Tissues are drawn up one at a time through the top of a small wooden box, with a drag of about 0.5 N, and this top must stay put yet come off by hand for refilling. From the nose end, the centreline and the walls' upper edge, the walls form a frame 122 mm long and 100 mm wide, with inner faces at 6 and 114 mm along and 44 mm to either side; loose plates stand against the frame's rear end and rise 7 mm above it, and the top should be level with them without pushing them. The stack reaches to 18 mm below the walls' upper edge, a hand may lean on the top with 100 N, and humidity runs from 30 to 70%. The firm needs 300 a year and wants the cheapest way to hold it.

Weight alone holds this lid, so it is dense rosewood: 115 cm³ at 850 kg/m³ gives 98 g, or 0.96 N, nearly twice the drag. It is 7 mm thick over the walls. A field underneath hangs 5 mm into the box, where it adds weight and stops the lid sliding.

The field has 0.6 mm of play a side; a 1% swell across its 86.8 mm takes 0.43 mm. The lid is 121 mm long and ends 1 mm short of the plates, so 0.4 mm remains at the end of its play.

The tissue hole is 40 mm across, with its lower rim rounded to 5 mm so that the sheet slides. Beside the hole, 100 N gives about 3 MPa along the grain.

It is routed underside up, and the upper edges are eased by 0.5 mm afterwards. A stack that is crammed in can still lift it.

The model, in OpenSCAD:

```openscad
// Lid. The origin is 61 mm from the nose end, on the centreline, level with the walls' upper edge; x runs toward the plates, z up.

$fn = 96;

SIZE = 100; // width of the lid and of the frame under it
EASE = 0.5; // chamfer on the edges that a hand meets
CORNER_R = 1; // corners of the lid
HEAD_L = 122;
LID_T = 7;
WALL_T = 6;
REAR_T = 8; // the rear wall, next to the plates
LID_FIELD_H = 5; // depth of the field underneath, which seats the lid and weights it to 1 N against a tissue's drag
FIELD_R = 2;
LID_PLAY = 0.6; // round the lid's field, which swells 1% across the grain
LID_GAP = 1; // between the lid and the plates, more than the play
BLOWHOLE_D = 40;
THROAT_R = 5; // the blowhole's lower rim, over which the tissue slides

eps = 0.01;

module rounded_rect(size, r) {
    offset(r = r)
        square([size.x - 2 * r, size.y - 2 * r], center = true);
}

// The outline of what stands inside the walls.
module field(play) {
    translate([(WALL_T - REAR_T) / 2, 0])
        rounded_rect([HEAD_L - WALL_T - REAR_T - 2 * play, SIZE - 2 * (WALL_T + play)], FIELD_R);
}

module lid_outline() {
    translate([-LID_GAP / 2, 0])
        rounded_rect([HEAD_L - LID_GAP, SIZE], CORNER_R);
}

module lid() {
    hull() {
        linear_extrude(LID_T)
            offset(delta = -EASE)
                lid_outline();
        translate([0, 0, EASE])
            linear_extrude(LID_T - 2 * EASE)
                lid_outline();
    }
}

module lid_field() {
    hull() {
        translate([0, 0, -LID_FIELD_H])
            linear_extrude(LID_FIELD_H + eps)
                offset(delta = -EASE)
                    field(LID_PLAY);
        translate([0, 0, -LID_FIELD_H + EASE])
            linear_extrude(LID_FIELD_H - EASE + eps)
                field(LID_PLAY);
    }
}

// the blowhole, with its rounded lower rim and chamfered upper rim
module blowhole() {
    r = BLOWHOLE_D / 2;
    steps = 24;
    throat = [
        for (i = [steps:-1:0])
            let (a = 90 * i / steps)
                [r + THROAT_R * (1 - cos(a)), -LID_FIELD_H + THROAT_R * (1 - sin(a))]
    ];
    rotate_extrude($fn = 192)
        polygon(concat(
            [[0, -LID_FIELD_H - eps], [r + THROAT_R, -LID_FIELD_H - eps]],
            throat,
            [
                [r, LID_T - EASE],
                [r + EASE + eps, LID_T + eps],
                [0, LID_T + eps]
            ]
        ));
}

difference() {
    union() {
        lid();
        lid_field();
    }
    blowhole();
}
```
